- Sole of a supporting leg that a 20 t tractor presses onto tilled soil while it turns; ten a year.
- Worst load: the whole machine, 196 kN. The soil bears about 300 kPa.
- On its top, about the same centre: a hub of 220 mm outside and 110 mm bore, and six radial ribs, 20 mm thick and 50 mm high at the hub, that end at radius 470.
- Inside the middle hangs a retaining disc, 138 mm across, with a screw head under it. They reach from 6.5 to 29.5 mm below the plate's top face.
- Disc and sole tilt against each other by 5°, about a point 105 mm above the top face.
- Drawn in, the sole hangs just under the lower edges of hull sides 1,200 mm apart, and can tilt up between them.
- Nothing may stick out under the sole when it stands level.

Soil pressure sets the diameter. A ring of 1,000 mm with a 170 mm hole has 0.763 m², so 196 kN gives 257 kPa. It leaves 100 mm to the hull on each side.

The hole follows from the tilt. At 5° the disc's lower face, about 120 mm below the pivot, moves 10 mm sideways, and the gap round the disc is 16 mm.

Thickness follows from the screw head: 30 mm of plate hides all 29.5 mm of disc and head. Strength asks for less. The worst bending is round the hub, where each rib and its 115 mm of plate carry 32 kN on a lever of 237 mm, or 7.6 kN m. That gives about 106 N/mm² in the plate and 248 N/mm² at the rib's upper edge, where S355 yields at 345 N/mm²; with 25 mm of plate the edge would see 285 N/mm². Between rib ends 470 mm apart, 0.257 N/mm² bends the plate to about 47 N/mm², even if each span is taken as simply supported.

It is laser-cut from S355, which welds readily to hub and ribs. It needs no machining.

The model, in build123d:

```python
"""Foot plate. Its underside lies at z = 0, its top face at z = FOOT_T."""

from build123d import *

FOOT_D = 1000
FOOT_T = 30


def outline(*corners, mode=Mode.ADD):
    """A polygon; a third number rounds that corner."""
    with BuildSketch() as shape:
        with BuildLine():
            FilletPolyline(*[c[:2] for c in corners], radius=[c[2] if len(c) > 2 else 0 for c in corners], close=True)
        make_face()
    add(shape.sketch, mode=mode)


def turned(*corners, mode=Mode.ADD):
    """Revolves (radius, z) corners about z."""
    with BuildSketch(Plane.XZ) as section:
        outline(*corners)
    revolve(section.sketch, Axis.Z, mode=mode)


def tube(outer, inner, low, high, mode=Mode.ADD):
    turned((inner / 2, low), (outer / 2, low), (outer / 2, high), (inner / 2, high), mode=mode)


with BuildPart() as plate:
    tube(FOOT_D, 170, 0, FOOT_T)

result = plate.part
```
